- Keeps spray and knocks off the gearmotor that turns a cleaning robot's brush.
- Datum: the motor's axis, at the inner face of the 4 mm aluminium plate that carries it. That plate is powder coated. Above and behind the motor its edge is an arc of 60 mm radius, about a point 19 mm ahead of the axis and 2.5 below.
- The motor is 60 mm across, with a 57 mm square part behind its gearhead, and reaches 242 mm inward. Its cable leaves the far end through an 8 mm long outlet and needs room to turn.
- To tension a belt, the motor slides 1.5 mm either way, along a line that rises 23 degrees to the rear.
- Ahead of the motor, a splash guard's upright sheet stands 44 mm from the axis, from 37 mm below it to 36 above. The sheet ends 15 mm short of the plate.
- Keep within 42 mm behind the axis and 45 above.
- The motor goes in from the far end. Water must not collect.
- No load beyond a knock. 200 a year.

Most water comes from above and behind here, because the splash guard already covers most of the front. So I fold a roof with two unequal sides from 1.5 mm 5052 sheet. It is laser-cut, bent twice, welded to the motor's plate and powder coated with it.

The rear side hangs to 52 mm below the axis, well past the motor's underside. The front side ends 2.5 mm below the axis, where the guard's sheet takes over, and stands 9 mm behind that sheet. Inside, the motor has 7 mm behind it, 6 above and nearly 4 in front, so it can slide its 1.5 mm either way without touching.

The hood is 270 mm long. That covers the motor and its outlet, and leaves 20 mm for the cable's first bend. Underside and far end stay open: water drains, and the motor slides in along its axis.

The plate's round edge alone misses the hood's rear top corner by up to 7 mm, which would leave a hole some 19 mm long above the gearhead. So I close that corner with a small three-sided piece of the same sheet, welded into the hood's end. It lies flat against the plate, laps its edge by at least 4 mm and clears the gearhead by nearly 8. The seam to the plate follows the hood's end, and across this corner the plate's round edge.

One gap at the plate still lets spray in, and must be closed before the hood is made. In front, below the hood's edge, a gap 15 mm wide and 35 high stays open between the guard's sheet and the plate: the guard must be 12 mm longer at this end. The model draws only the hood, and doesn't have the longer guard yet.

CAD program (FreeCAD, mm):

```python
"""Motor hood.

Origin on the glass under the middle of the robot's front axle; x points to the rear and z up.
The motor's axis lies at x = -133.7, z = 132.5, and the inner face of its plate at y = 645.
"""

import math

import FreeCAD as App
import Part
from FreeCAD import Vector

PLATE_T = 4
SKIN_T = 1.5
BEAM_Y = 641
DRIVE_Y = BEAM_Y + PLATE_T
HOOD_FRONT, HOOD_REAR, HOOD_TOP, HOOD_L = -169, -95, 170, 270
CORNER_X, CORNER_Z = -112, 143  # how far the corner piece reaches along the roof and down the rear side


def outline(points, y):
    """A polygon in the upright plane at y, drawn in x and z; a third number rounds that corner."""
    corners = [Vector(p[0], y, p[1]) for p in points]
    bends = []
    for i, point in enumerate(points):
        corner = corners[i]
        if len(point) == 2:
            bends.append([corner])
            continue
        r = point[2]
        a = (corners[i - 1] - corner).normalize()
        b = (corners[(i + 1) % len(corners)] - corner).normalize()
        half = a.getAngle(b) / 2
        start = corner + a * (r / math.tan(half))
        middle = corner + (a + b).normalize() * (r / math.sin(half) - r)
        end = corner + b * (r / math.tan(half))
        bends.append([start, middle, end])
    edges = []
    for bend, following in zip(bends, bends[1:] + bends[:1]):
        if len(bend) == 3:
            edges.append(Part.Arc(*bend).toShape())
        edges.append(Part.LineSegment(bend[-1], following[0]).toShape())
    return Part.Face(Part.Wire(edges))


def bent(points, t, y, r=None):
    """The section of a bent sheet that lies to the left of the line through the points; r is the inside radius."""
    r = r or t
    ways = [(Vector(*b, 0) - Vector(*a, 0)).normalize() for a, b in zip(points, points[1:])]
    near, far = [], []
    for point, a, b in zip(points, [ways[0], *ways], [*ways, ways[-1]]):
        other = Vector(*point, 0) + Vector(-a.y - b.y, a.x + b.x, 0) * (t / (1 + a.dot(b)))
        turn = a.cross(b).z
        radii = [(), ()] if abs(turn) < 1e-9 else [(r + t,), (r,)] if turn > 0 else [(r,), (r + t,)]
        near.append((*point, *radii[0]))
        far.append((other.x, other.y, *radii[1]))
    return outline(near + far[::-1], y)


hood = bent(
    [(HOOD_REAR, 80), (HOOD_REAR, HOOD_TOP), (HOOD_FRONT, HOOD_TOP), (HOOD_FRONT, 130)], SKIN_T, DRIVE_Y
).extrude(Vector(0, -HOOD_L, 0))

# The corner piece closes the end where the plate's round edge falls short; it is drawn into the middle of the hood's sheet, as welded.
rear, top = HOOD_REAR - SKIN_T / 2, HOOD_TOP - SKIN_T / 2
corner_piece = outline(
    [(rear, CORNER_Z), (rear, top, 1.5 * SKIN_T), (CORNER_X, top)], DRIVE_Y
).extrude(Vector(0, -SKIN_T, 0))

result = hood.fuse(corner_piece).removeSplitter()
Part.show(result)
```
